We need the shell of a robot arm's large joint, 1,500 a year. It holds the drive, carries the next link at its side and takes a cap behind.

Measure from the nose plane along the joint axis. The drive enters from the nose. Its 110 mm flange bears at 28 mm, on a 102 mm circle with ten M4 screws (every 30° from 15°, except 105° and 285°) and three 4 mm pins at 0°, 120° and 210°. Behind that its body is 94 mm across, and wires pass beside it. A 112 mm lip seal, 4 mm wide, sits in the nose.

The side port's axis lies at 72 mm. A 104 mm spigot enters there, under a 117 mm band. Eight radial M5 countersunk screws hold it, 70 mm from the joint axis. Midway between two of them, on the cap's side and 66.5 mm from the joint axis, a 4 mm pin pressed into the collar finds a slot in the spigot. Two M3 screws, 70.5 mm from the joint axis on the collar's two flanks, hold the band.

The cap's seam slopes 20°, rises toward the port and crosses the axis at 116 mm. The cap locates in a 115 mm bore. Peak torque is 229 N m; expect splashes.

Torque enters at the drive's flange and leaves through the side port, so those two places get the metal. At 1,500 a year a permanent die pays, and the shell is gravity die cast in A356 round one sand core. The core runs out through nose, port and seam, the same three openings that are then milled.

The barrel swells from 116 mm at the nose to 125 mm. With a 6 mm wall that leaves 113 mm inside, or 9.5 mm beside the drive's body for wires. Behind the flange stands a ledge 14 mm thick, and the M4 threads run right through it. Its bore is finished to 94 mm and guides the drive.

The port ends in a collar 114 mm outside and 104 mm inside. Before the screw holes its section modulus is 44,700 mm³, so 229 N m gives about 5 MPa. The cast bores at nose, ledge and port carry 2.5 mm of stock. The cap's bore carries only (115 - 113) / 2 = 1 mm, so a core that sits further off than that leaves cast skin in it. The core must therefore be made 110 mm across from 90 mm upward, where that bore begins: (115 - 110) / 2 = 2.5 mm, and the milled shell stays the same. A 3 mm fillet joins the ledge to the wall behind it.

The model, in build123d:

```python
"""Large housing."""

import math
from functools import cache
from build123d import *

class Large:
    """Joints 1 and 2."""
    name = motor_name = "Large"
    nose, belly, belly_z, seam_z = 116, 125, 100, 116
    mouth, port_x, port_z, band = 117, 63, 72, 15
    cap_h = 59
    posts = ((20, 26, 37), (-20, 36, 17))  # under the cap's screws: x, +-y, length
    wall, ledge = 6, 14
    spigot, rim, radial_m, radial_screw = 104, 88, 5, 12
    gear, gear_od, gear_flange, gear_pcd, gear_m, gear_body, gear_depth, gear_top = 25, 110, 9, 102, 4, 90, 27.5, 21
    out_d, out_pcd, out_m, out_screw, in_d, in_pcd, in_m, in_end, gear_shaft, gear_bore = 76, 57, 5, 16, 42, 35.5, 3, 33.5, 35, 29
    stator, stack, winding, stator_rim, stator_bore, rotor_bore, overhang = 85, 26, 5.5, 2.2, 63, 51, 2
    journal, bearing, bearing_w, ball, lip_bore, shaft_bore = 45, 58, 7, 3.5, 52, 42
    brake, brake_pcd, window, tube, tube_bore = 80, 72, 20, 22, 19
    tube_journal, tube_bearing_w, tube_ball, ring_bore = 30, 7, 3.5, 26
    hub, beam = 70, 4
    gear_grip, seat_pin, seat_pin_l, seat_pin_depth, out_pin = 11, 4, 20, 7, 6
    board, board_hole, board_flats, standoff, grip_x, boot_h = 90, 20, 18, 12, 47.5, 20
    # Power along the axis, the bus through the port, motor, brake, encoder, torque sensor, thermistor, signals along the axis, and the second encoder
    sockets = {"J1": (-6, 20), "J2": (26, 0), "J3": (-21, 0), "J4": (-8, 36), "J5": (0, -36), "J6": (-4, -18), "J7": (-20, 21), "J8": (6, 20), "J9": (3, 35)}
    motor_torque, motor_constant, motor_rpm, motor_grams = 1.4, 0.11, 5100, (510, 77, 212)  # the torque lasts in the shut joint; grams of the wound stack, the end turns and the rotor
    motor_amps, brake_torque, brake_watts = 11.4, 1.4, 8


class Medium(Large):
    """Joint 3: a large joint round a shorter motor. Only motor, motor housing, rotor shaft, cable tube and posts are its own."""
    motor_name = "Medium"
    posts = tuple((x, y, length + Large.stack // 2) for x, y, length in Large.posts)  # they end under the same cap
    stack = Large.stack // 2
    motor_torque, motor_constant, motor_rpm, motor_grams, motor_amps = 0.8, 0.09, 6000, (255, 77, 120), 8.6


class Small:
    """Joints 4 to 6."""
    name = motor_name = "Small"
    nose, belly, belly_z, seam_z = 87, 99, 85, 91
    mouth, port_x, port_z, band = 88, 50, 58, 13
    cap_h, crown, crown_shift, crown_r = 59, 68, 8, 13
    posts = ((13, 22, 25), (-18, 27, 15))  # under the cap's screws: x, +-y, length
    wall, ledge = 5, 12
    spigot, rim, radial_m, radial_screw = 76, 62, 4, 10
    gear, gear_od, gear_flange, gear_pcd, gear_m, gear_body, gear_depth, gear_top = 17, 80, 7, 74, 3, 64, 28.5, 20
    out_d, out_pcd, out_m, out_screw, in_d, in_pcd, in_m, in_end, gear_shaft, gear_bore = 54, 40, 3, 14, 32, 22, 2.5, 35.5, 24, 17.5
    stator, stack, winding, stator_rim, stator_bore, rotor_bore, overhang = 60, 14, 4.5, 1.8, 43, 33, 1
    journal, bearing, bearing_w, ball, lip_bore, shaft_bore = 30, 37, 4, 2, 32.5, 27
    brake, brake_pcd, window, tube, tube_bore = 58, 51, 14, 16, 14
    tube_journal, tube_bearing_w, tube_ball, ring_bore = 20, 4, 2, 18
    hub, beam = 49, 3
    gear_grip, seat_pin, seat_pin_l, seat_pin_depth, out_pin = 6, 3, 16, 4, 4
    board, board_hole, board_flats, standoff, grip_x, boot_h = 68, 16, 14.5, 9, 36, 18
    # As on the large board, and the keypad
    sockets = {"J1": (-6.5, 15.5), "J2": (16.5, 0), "J3": (-20, 0), "J4": (-9, 26), "J5": (0, -26), "J6": (-1, -13.5), "J7": (-16.5, 19), "J8": (4.5, 15.5), "J9": (1, 25.5), "J10": (21, -21)}
    motor_torque, motor_constant, motor_rpm, motor_grams = 0.4, 0.09, 6000, (148, 32, 62)
    motor_amps, brake_torque, brake_watts = 4.2, 0.4, 5


SLANT = 20  # of the caps' seams
ELBOW_PORT_X = 69  # the elbow housing has a small barrel and a large port
GAP = 0.5
BAND_T = 1.5
RIB_REACH = 3
LEAD_IN = 0.5
RADIAL_ANGLES = [22.5 + 45 * k for k in range(8)]
BAND_ANGLES = (90, 270)
SUNK = 0.3
DRAW = 0.1  # a collar's countersinks lie so much deeper than the spigot's threads, and their cones pull its shoulder tight
CLOCK_PIN = 4
CLOCK_ANGLE = 180
CLOCK_SLOT = 5
PIN_GRIP = 0.02  # the holes that keep the collars' and the carrier plates' pins (m6) are reamed so much under size
SEAL_GAP = 1.5
LIP_SEAL_SEAT = 5.5
STOCK, CAST_FILLET = 2.5, 3  # left on the castings for machining, and their inside corners
OUTPUT_Z, MOTOR_FLANGE, SLEEVE_WALL = 2, 5, 2
GEAR_ANGLES = [15 + 30 * k for k in range(12)]
KEEP_ANGLES, KEEP_RELIEF = (105, 285), 2  # two short screws keep a drive together outside its housing
SEAT_ANGLES = [a for a in GEAR_ANGLES if a not in KEEP_ANGLES]
SEAT_PIN_ANGLES = (0, 120, 210)
PIN_ROOM = 0.5
SPRING_W = 1
BEARING_LIP = 1.5
BRAKE_H = 14
BRAKE_GAP = 0.5
CARRIER_T = 4
HUB_COLLAR = 1.5
HUB_SEAT = 15
TUBE_SEAT = 8
METRIC = {2: (0.4, 2.4, 3.8, 1.5), 2.5: (0.45, 2.9, 4.5, 2), 3: (0.5, 3.4, 5.5, 2.5), 4: (0.7, 4.5, 7, 3), 5: (0.8, 5.5, 8.5, 4), 6: (1, 6.6, 10, 5)}
for s in (Large, Medium, Small):  # sizes that follow, and the stations along a joint
    s.collar, s.collar_l = s.mouth - 2 * BAND_T, s.band + GAP - SEAL_GAP
    s.band_z, s.sensor_z = -GAP - s.band / 2, -s.band + GAP
    s.radial_z, s.clock_z = round(-s.band + 1.12 * s.radial_m + 0.9, 1), s.sensor_z + CLOCK_SLOT / 2
    s.seal_track, s.seal_seat = s.gear_od - 6, s.gear_od + 2
    s.nose_bore, s.sleeve = s.gear_od + 0.5, s.gear_body + 2 * SLEEVE_WALL
    s.gear_z = OUTPUT_Z + s.gear_top
    s.seat_z, s.input_z = s.gear_z + MOTOR_FLANGE, s.gear_z + s.in_end
    s.stack_z = s.input_z + 1.5 + s.overhang
    s.bearing_z = s.stack_z + s.stack + s.winding + 1.5
    s.brake_z = s.bearing_z + s.bearing_w + SPRING_W + BEARING_LIP
    s.carrier_z, s.carrier_pcd = s.brake_z + BRAKE_H + BRAKE_GAP, (s.sleeve + s.brake) / 2
    s.encoder_z = s.carrier_z + CARRIER_T
    s.board_z = s.encoder_z + s.standoff
    s.hub_z = s.brake_z - HUB_COLLAR
    s.tube_l = TUBE_SEAT + s.hub_z + HUB_SEAT
    s.out_head_z = OUTPUT_Z + 1.4 * s.out_m - s.out_screw
    s.gauge_z = (s.sensor_z + OUTPUT_Z - 1) / 2  # the beams' neutral plane
    s.cap_pilot = s.belly - 2 * s.wall + 2
    s.cap_pilot_z = round(s.seam_z - s.cap_pilot / 2 * math.tan(math.radians(SLANT)) - RIB_REACH - 2)
    s.lead_r = (s.stator + s.stator_bore) / 4
    s.columns = [(x, side * y, length) for x, y, length in s.posts for side in (1, -1)]
UP, DOWN = (Align.CENTER, Align.CENTER, Align.MIN), (Align.CENTER, Align.CENTER, Align.MAX)


def sin(degrees):
    return math.sin(math.radians(degrees))


def cos(degrees):
    return math.cos(math.radians(degrees))


def tan(degrees):
    return math.tan(math.radians(degrees))


def polar(r, angle):
    return r * cos(angle), r * sin(angle)


def bolt_circle(d, angles):
    return [polar(d / 2, a) for a in angles]


def chamfered(corners):
    """An outline of (r, z) points; a corner (r, z, c) is broken by c."""
    points = []
    for k, (r, z, *c) in enumerate(corners):
        for other in (corners[k - 1], corners[(k + 1) % len(corners)]) if c else ():
            share = c[0] / math.dist((r, z), other[:2])
            points.append((r + (other[0] - r) * share, z + (other[1] - z) * share))
        points += [] if c else [(r, z)]
    return points


def half_section(corners):
    """The face that a round piece is revolved from."""
    return Face(Wire.make_polygon([(r, 0, z) for r, z in chamfered(corners)]))


def hoop(points):
    return Wire([Edge.make_spline(points, periodic=True, parameters=list(range(len(points) + 1)))])


def radial(angle, r, z):
    """A place on a round face, with its z pointing outward."""
    return Rot(0, 0, angle) * Pos(r, 0, z) * Rot(0, 90, 0)


def seam(s):
    return Plane((0, 0, s.seam_z), x_dir=(cos(SLANT), 0, sin(SLANT)), z_dir=(-sin(SLANT), 0, cos(SLANT)))


def port_x(s, mate):
    return s.port_x if mate.mouth == s.mouth else ELBOW_PORT_X


def port(s, mate):
    """Where the nose of a joint of size mate stands in front of the port of a housing of size s."""
    return Pos(port_x(s, mate) + mate.band + GAP, 0, s.port_z) * Rot(0, 90, 0)


def port_depth(s, mate):
    """From that nose to the floor of the port's bore."""
    return mate.band + GAP + (s.port_x - s.gear_od / 2 - 3 if mate is s else 1)


def collar_holes(s):
    """Countersunk holes round a collar, the threads for its band, and the hole for its pin."""
    head = 1.12 * s.radial_m + SUNK
    with BuildPart() as holes:
        with Locations(*[radial(a, s.collar / 2, s.radial_z - DRAW) for a in RADIAL_ANGLES]):
            Cone(0, head, head, align=DOWN)
            Cylinder(METRIC[s.radial_m][1] / 2, 7, align=DOWN)
        with Locations(*[radial(a, s.collar / 2, s.band_z) for a in BAND_ANGLES]):
            Cylinder(1.5, 14)
        with Locations(radial(CLOCK_ANGLE, s.collar / 2, s.clock_z)):
            Cylinder((CLOCK_PIN - PIN_GRIP) / 2, 7, align=DOWN)
    return holes.part


def barrel_r(s, z):
    return s.belly / 2 - (s.belly - s.nose) / 2 * (1 - z / s.belly_z) ** 2


def barrel_section(s, wall, z0, z1):
    """The swollen barrel between two heights, less a wall."""
    middle = (z0 + z1) / 2
    r0, r1 = barrel_r(s, z0) - wall, barrel_r(s, z1) - wall
    bulge = 2 * (barrel_r(s, middle) - wall) - (r0 + r1) / 2
    side = Edge.make_bezier((-r0, 0, z0), (-bulge, 0, middle), (-r1, 0, z1))
    return Face(Wire([side, *Wire.make_polygon([(-r1, 0, z1), (0, 0, z1), (0, 0, z0), (-r0, 0, z0)], close=False).edges()]))


@cache
def neck(s, mate):
    """The blend from the port's round mouth into the barrel."""
    def on_barrel(r, angle, sunk=0.0):
        y, z = r * sin(angle), s.port_z + r * cos(angle)
        share = 1 - sunk / barrel_r(s, z)
        return Vector(share * math.sqrt(barrel_r(s, z) ** 2 - y * y), share * y, z)

    rails = []
    for a in range(0, 360, 10):
        along = s.port_z - 2 if cos(a) < 0 else s.mouth / 2 + 4
        foot = 1 / math.hypot(cos(a) / along, sin(a) / (barrel_r(s, s.port_z) - 0.6))
        lip = Vector(port_x(s, mate), mate.mouth / 2 * sin(a), s.port_z + mate.mouth / 2 * cos(a))
        rails.append((lip, on_barrel(s.mouth / 2, a), on_barrel(foot, a, 0.3)))
    rows = [hoop([p * (1 - t) ** 2 + q * 2 * t * (1 - t) + r * t * t for p, q, r in rails]) for t in (0, 0.25, 0.5, 0.75, 1)]
    root = hoop([Vector(0, 0.8 * r.Y, s.port_z + 0.8 * (r.Z - s.port_z)) for _, _, r in rails])
    return Solid(Shell([Face(rows[0]), *Shell.make_loft(rows).faces(), *Shell.make_loft([rows[-1], root], True).faces(), Face(root)])).fix()


@cache
def housing_room(s, mate, prints=5, under_size=0):
    """What the sand core leaves hollow; it runs out of the three openings by prints."""
    ledge_z, way = s.seat_z + s.ledge, mate.spigot / 2 - STOCK
    throat, ledge_x = s.spigot / 2 - STOCK, s.gear_od / 2 + 3 + STOCK
    flare = [] if mate is s else [(ledge_x + 1, throat), (ELBOW_PORT_X - 4, way)]
    belly = barrel_section(s, s.wall + under_size, ledge_z, s.seam_z + s.belly / 2 * tan(SLANT) + prints)
    with BuildPart() as room:
        with BuildSketch(Plane.XZ.shift_origin((0, 0, s.port_z))):
            Polygon((0, 0), (0, throat), *flare, (port_x(s, mate) + mate.band + prints, way), (port_x(s, mate) + mate.band + prints, 0), align=None)
        revolve(axis=Axis((0, 0, s.port_z), (1, 0, 0)))
        Box(2 * ledge_x, 2 * s.belly, ledge_z, align=UP, mode=Mode.SUBTRACT)  # the ledge that the drive is screwed to
        revolve(belly.fillet_2d(CAST_FILLET, [belly.vertices().sort_by_distance((-s.belly, 0, 0))[0]]), Axis.Z)
        revolve(half_section([(0, -prints), (s.nose_bore / 2 - STOCK, -prints), (s.nose_bore / 2 - STOCK, s.seat_z - STOCK, CAST_FILLET),
                              (s.sleeve / 2 - STOCK, s.seat_z - STOCK), (s.sleeve / 2 - STOCK, ledge_z + 1), (0, ledge_z + 1)]), Axis.Z)
    return room.part


def seat_thread(s):
    """The depth of the seat screws' holes; the large ones go through the ledge."""
    return s.ledge + CAST_FILLET if s is Large else s.gear_grip + 3


s = Large
mate = Large

blend, room, holes, mouth = neck(s, mate), housing_room(s, mate), collar_holes(mate), port(s, mate)
bore, depth = mate.spigot / 2, port_depth(s, mate)
with BuildPart() as housing:
    revolve(barrel_section(s, 0, 0, s.seam_z + s.belly / 4), Axis.Z)
    add(blend)
    split(bisect_by=seam(s), keep=Keep.BOTTOM)
    with Locations(mouth * Pos(0, 0, -SEAL_GAP)):
        Cylinder(mate.collar / 2, mate.collar_l + 1, align=DOWN)
    add(room, mode=Mode.SUBTRACT)
    revolve(half_section([(0, 0), (s.seal_seat / 2 + LEAD_IN, 0), (s.seal_seat / 2, LEAD_IN), (s.seal_seat / 2, LIP_SEAL_SEAT), (0, LIP_SEAL_SEAT)]), Axis.Z, mode=Mode.SUBTRACT)  # the lip seal's seat
    revolve(half_section([(0, 0), (s.nose_bore / 2, 0), (s.nose_bore / 2, s.seat_z), (s.sleeve / 2, s.seat_z, LEAD_IN),
                          (s.sleeve / 2, s.seat_z + s.ledge + 1), (0, s.seat_z + s.ledge + 1)]), Axis.Z, mode=Mode.SUBTRACT)  # the drive's seat, H7
    revolve(mouth * half_section([(0, -SEAL_GAP), (bore + LEAD_IN, -SEAL_GAP), (bore, -SEAL_GAP - LEAD_IN), (bore, -depth), (0, -depth)]), mouth.z_axis, mode=Mode.SUBTRACT)
    with Locations(*[(x, y, s.seat_z) for x, y in bolt_circle(s.gear_pcd, SEAT_ANGLES)]):
        Cylinder(s.gear_m / 2, seat_thread(s), align=UP, mode=Mode.SUBTRACT)
    with Locations(*[(x, y, s.seat_z) for x, y in bolt_circle(s.gear_pcd, SEAT_PIN_ANGLES)]):
        Cylinder(s.seat_pin / 2 + 0.01, s.seat_pin_depth + PIN_ROOM, align=UP, mode=Mode.SUBTRACT)
    with Locations(*[(x, y, s.seat_z) for x, y in bolt_circle(s.gear_pcd, KEEP_ANGLES)]):  # room for the keeper screws' tips
        Cylinder(METRIC[s.gear_m][1] / 2, KEEP_RELIEF, align=UP, mode=Mode.SUBTRACT)
    with Locations((0, 0, s.cap_pilot_z)):  # the cap's pilot
        Cylinder(s.cap_pilot / 2, s.belly, align=UP, mode=Mode.SUBTRACT)
    add(mouth * holes, mode=Mode.SUBTRACT)

result = housing.part
```
